- One of two uprights in the innermost stage of a forklift mast. The carriage's rollers run up and down inside it.
- Datum: lower end and outer face. The top is 2,000 mm up.
- Carriage rollers: 125.5 mm across, 24 mm wide, their middle 34 mm in from the outer face. The carriage's side plate passes 50 mm in. Its 35 mm plastic side pads slide on the web's inner face, along the middle.
- Worst load: two rollers 340 mm apart press 12 kN each, in opposite directions.
- The stage's own roller stubs sit on the outer face, with 25 mm spigots 80 and 740 mm up.
- A stop block for the carriage is held by two M8 sunk screws, 32 mm apart and 1,511 mm up.
- Cross-members are welded at the foot, near 500 mm and at the top.
- 200 a year, dry halls.

Rollers that press both ways need two facing tracks, which a channel gives in one piece. I take rolled S355 mast channel, 150 mm deep with 12 mm walls. Its 126 mm opening leaves the rollers 0.5 mm of play. The 45 mm flanges stop 5 mm short of the carriage's side plate.

As a beam the rail is lightly loaded: 12 kN x 340 mm / 95.4 cm³ = 43 MPa. The flange works harder. The roller presses 22 mm from the web, and if 55 mm of flange carries it, the root sees 12,000 x 22 / 1,320 = 200 MPa. That is why the walls are not thinner.

The shop only saws it to 2,000 mm, drills it in a jig and deburrs the ends before welding. All holes lie in or near the web's middle, where bending stress is least. The carriage's side pads cross the spigot holes there, so the stubs' welds must be dressed flush inside.

The part in OpenSCAD (millimetres):

```openscad
// Inner rail. Heights count from the ground with the mast closed: the rail's lower end is at z = 100, its outer face at y = 0.

$fn = 96;
eps = 1;

CLEARANCE = 33;
FLOOR_T = 12;
FLOOR = CLEARANCE + FLOOR_T;
MAST_TOP = 2100;
RAM_LIFT = 500;
RAIL_DEPTH = 150;
RAIL_FLANGE = 45;
RAIL_WALL = 12;
PAD_T = 5;
MIDDLE_FOOT_T = 20;
INNER_FOOT_T = 25;
MIDDLE_Z = FLOOR + PAD_T + MIDDLE_FOOT_T;
INNER_Z = MIDDLE_Z + PAD_T + INNER_FOOT_T;
INNER_ROLLERS = [180, 840];
CARRIAGE_ROLLERS = [190, 530];
ROLLER_PLAY = 0.5;
ROLLER_D = RAIL_DEPTH - 2 * RAIL_WALL - ROLLER_PLAY;
STUB_SPIGOT = 25;
STOP_BLOCK = [60, 25, 30];
STOP_GAP = 3;  // left at the upper stops when the cylinders are right out, so that they never pull against the chains

STOP_SCREW = 8;
STOP_SCREW_FREE = 9;
SUNK_HEAD = 2.24;  // ISO 10642: head over thread diameter

STOP_SCREW_X = [-16, 16];
CARRIAGE_STOP_Z = CARRIAGE_ROLLERS[1] + 2 * RAM_LIFT + ROLLER_D / 2 + STOP_GAP + STOP_BLOCK[2] / 2;
bottom = INNER_Z;
top = MAST_TOP;

// Channel section, open towards +y.
module rail_section() {
    difference() {
        translate([-RAIL_DEPTH / 2, 0])
            square([RAIL_DEPTH, RAIL_FLANGE]);
        translate([-RAIL_DEPTH / 2 + RAIL_WALL, RAIL_WALL])
            square([RAIL_DEPTH - 2 * RAIL_WALL, RAIL_FLANGE]);
    }
}

// A hole through the web from its outer face, along +y.
module stub_hole() {
    rotate([-90, 0, 0])
        translate([0, 0, -eps])
            cylinder(d = STUB_SPIGOT, h = RAIL_WALL + 2 * eps);
}

// A clearance hole through the web with a 90 degree countersink of diameter sink.
module sunk_hole(d, sink) {
    rotate([-90, 0, 0])
        rotate_extrude()
            polygon([
                [0, -eps],
                [sink / 2, -eps],
                [sink / 2, 0],
                [d / 2, (sink - d) / 2],
                [d / 2, RAIL_WALL + eps],
                [0, RAIL_WALL + eps]
            ]);
}

difference() {
    translate([0, 0, bottom])
        linear_extrude(height = top - bottom)
            rail_section();

    for (z = INNER_ROLLERS)
        translate([0, 0, z])
            stub_hole();

    for (x = STOP_SCREW_X)
        translate([x, 0, CARRIAGE_STOP_Z])
            sunk_hole(STOP_SCREW_FREE, SUNK_HEAD * STOP_SCREW);
}
```
